In an encoder, a foil disc 0.2 mm thick must be held flat on its shaft; this part presses it down. Heights are from the shaft's table, on which the disc lies.

The table is 22 mm across and undercut out to 10.2 mm round a central nose. The nose is 7.96 mm across, stands 0.9 mm high, and has an M3 thread 5.5 mm deep. The disc's slots start at a radius of 13.8 mm and must stay open. A fixed light detector with its mask begins at a radius of 12.5 mm, 0.8 mm up, and a circuit board lies across everything at 5 mm.

It turns at up to 40 rev/s with no load but its own inertia. 500 a year.

Pressure has to reach the foil near the table's edge, where it keeps the disc flat. The clamp is 20 mm across: it covers most of the table and passes the detector by 2.5 mm. The screw pulls at the middle, so a flat face would bear round the undercut, and at 0.5 N m (some 800 N) its rim would lift by about 0.03 mm. The face is therefore relieved 0.05 mm deep from the recess out to 16 mm across, and leaves a rim 2 mm wide. The pull tilts this rim too, by about 0.01 mm per mm: it presses on the foil at its inner edge, 16 mm across, and its outer edge lifts by about 0.02 mm. At the undercut's edge the relieved face sinks by about 0.03 mm under that pull, so it stays clear of the foil.

It must bear on the disc, not on the nose. The nose rises 0.7 mm above the foil, so the recess is 0.9 mm deep and leaves 0.2 mm free. At 8 mm across, it also centres the clamp on the nose.

The thickness is 2.2 mm, with 1.3 mm left under the screw. A low M3 button head, 1.65 mm high, then ends 4.05 mm above the table, 0.95 mm below the board.

Aluminium 6061 keeps inertia small. Face, relief and recess are turned in one chucking, so the pressing face runs true; the piece is then parted off and faced.

CAD program (OpenSCAD, mm):

```openscad
// Disc clamp. z = 0 is its pressing rim, which lies on the foil, 0.2 mm above the shaft's table; the screw's head sits on top.

$fn = 96;

CLEAR_3 = 3.4;
LEAD = 0.3;  // chamfer of the upper outer edge
NOSE_D = 8;
NOSE_H = 0.9;
DISC_CLAMP_D = 20;
DISC_CLAMP_T = 2.2;
FACE_RELIEF_D = 16;
FACE_RELIEF = 0.05;  // keeps the middle off the foil, so that the rim presses
eps = 0.01;

// A round step from z0 to z1.
module step(d, z0, z1) {
    translate([0, 0, z0])
        cylinder(d = d, h = z1 - z0);
}

difference() {
    union() {
        step(DISC_CLAMP_D, 0, DISC_CLAMP_T - LEAD);
        translate([0, 0, DISC_CLAMP_T - LEAD])
            cylinder(d1 = DISC_CLAMP_D, d2 = DISC_CLAMP_D - 2 * LEAD, h = LEAD);
    }
    step(FACE_RELIEF_D, -eps, FACE_RELIEF);
    step(NOSE_D, -eps, NOSE_H);
    step(CLEAR_3, -eps, DISC_CLAMP_T + eps);
}
```
